This piece joins a servo's bracket to the aircraft. The bracket ends in a flat seat of 2 mm aluminium, 50 mm long and 17 mm wide, and the piece rests on it.

Take the seat's front outer corner as the datum. The airframe's flange is parallel to the seat and 26 mm above it. Its two AN3 bolts stand 40 mm inward from the datum, at 3.5 and 83.5 mm along. So the piece has to step up and over, from the seat on one side to the bolts on the other. The bracket's upright web stands along the inner edge of the seat.

The servo's middle is about 100 mm below the flange and 55 mm inward of the bracket's web, and pulls with up to 46 N in any direction. The joint to the bracket is made once, in our shop. Mechanics undo the two bolts. Make 500 a year.

Seat and flange are parallel, 26 mm apart and on opposite sides of an upright web, which is a Z section. One laser-cut blank with two folds on the brake makes it, in 2 mm 5052-H32 with a 3 mm inside bend radius, then painted.

The Z is 96 mm long, so each bolt has 8 mm of metal beyond its centre. The upper flange is 29 mm wide, with two 5.1 mm holes 80 mm apart. The lower flange is 22 mm wide and lies on the seat. Three 4.1 mm holes, 16 mm apart, take rivets, as this joint is never undone.

The servo's pull bends the web, at up to √(100² + 55²) = 114 mm. Even if only the 50 mm above the seat works, 46 N × 114 mm over 33 mm³ gives 159 MPa, below the sheet's yield of about 190. The free corners are rounded by 1.5 mm.

The model, in build123d:

```python
"""Rail. x runs back from its front end, y up from the bracket's seat, z inward from the web's outer face. The seat's front outer corner lies at (4.5, 0, -20)."""

from build123d import *

def polar(radius, angle):
    return Vector(radius, 0).rotate(Axis.Z, angle)


MOUNT_HOLE = 5.1  # clearance for AN3 (No. 10) bolts
SHEET_T, BEND_R, SHEET_CORNER = 2, 3, 1.5
RAIL_L, RAIL_DEPTH, RAIL_FLANGE = 96, 26, 29
RAIL_BOLTS, RAIL_BOLT_OUT = 80, 20  # two AN3 bolts into the airframe
SEAT_W, SEAT_FROM, SEAT_TO = 22, 4.5, 54.5  # the flanges that are riveted together
RIVET_HOLE = 4.1
RIVET_OUT = 13
RIVETS = 3
RIVET_PITCH = 16
RIVETS_ALONG = [(SEAT_FROM + SEAT_TO) / 2 + RIVET_PITCH * (k - (RIVETS - 1) / 2) for k in range(RIVETS)]
RAIL_BOLTS_ALONG = [(RAIL_L - RAIL_BOLTS) / 2, (RAIL_L + RAIL_BOLTS) / 2]


def rounded_polygon(corners):
    """A sketch through (x, y, radius) corners."""
    with BuildSketch() as sketch:
        Polygon(*[corner[:2] for corner in corners], align=None)
        for x, y, radius in corners:
            if radius:
                fillet(sketch.vertices().sort_by_distance((x, y, 0))[0], radius)
    return sketch.sketch


BEND_OUT = BEND_R + SHEET_T


def flange(start, angle, width, reach, side, holes=(), hole=0):
    """A square bend and its flange, on the web's edge that runs from start at angle, with the web on its right. It folds to side (1 or -1 in z), as far as reach from the web's other face. holes: (along, reach)."""
    inside = SHEET_T / 2 + side * (SHEET_T / 2 + BEND_R)
    far = SHEET_T / 2 + side * (reach - SHEET_T / 2)
    edge = Plane(start, x_dir=polar(1, angle + 90), z_dir=polar(1, angle))
    with BuildPart() as part:
        with BuildSketch(edge):
            with Locations((0, inside)):
                Circle(BEND_OUT)
                Circle(BEND_R, mode=Mode.SUBTRACT)
                Rectangle(BEND_OUT, BEND_OUT, align=(Align.MIN, Align.MAX if side > 0 else Align.MIN), mode=Mode.INTERSECT)
            with Locations((BEND_R + SHEET_T / 2, (inside + far) / 2)):
                Rectangle(SHEET_T, abs(far - inside))
        extrude(amount=width)
        fillet(part.faces().sort_by(Axis.Z)[-(side > 0)].edges().sort_by(SortBy.LENGTH)[:2], SHEET_CORNER)
        for along, out in holes:
            with Locations(edge * Location((BEND_R, SHEET_T / 2 + side * (out - SHEET_T / 2), along), (0, 90, 0))):
                Cylinder(hole / 2, 2 * BEND_OUT, mode=Mode.SUBTRACT)
    return part.part


def rail_web():
    return [(0, BEND_OUT, 0), (RAIL_L, BEND_OUT, 0), (RAIL_L, RAIL_DEPTH - BEND_OUT, 0), (0, RAIL_DEPTH - BEND_OUT, 0)]


def rail_flanges():
    """The flange for the airframe, then the one that lies on the bracket's seat."""
    return [(Vector(0, RAIL_DEPTH - BEND_OUT), 0, RAIL_L, RAIL_FLANGE, 1, [(along, RAIL_BOLT_OUT) for along in RAIL_BOLTS_ALONG], MOUNT_HOLE),
            (Vector(RAIL_L, BEND_OUT), 180, RAIL_L, SEAT_W, -1, [(RAIL_L - along, RIVET_OUT) for along in RIVETS_ALONG], RIVET_HOLE)]


web, flanges = rounded_polygon(rail_web()), [flange(*sizes) for sizes in rail_flanges()]
with BuildPart() as rail:
    extrude(web, SHEET_T, dir=(0, 0, 1))
    add(flanges)

result = rail.part
```
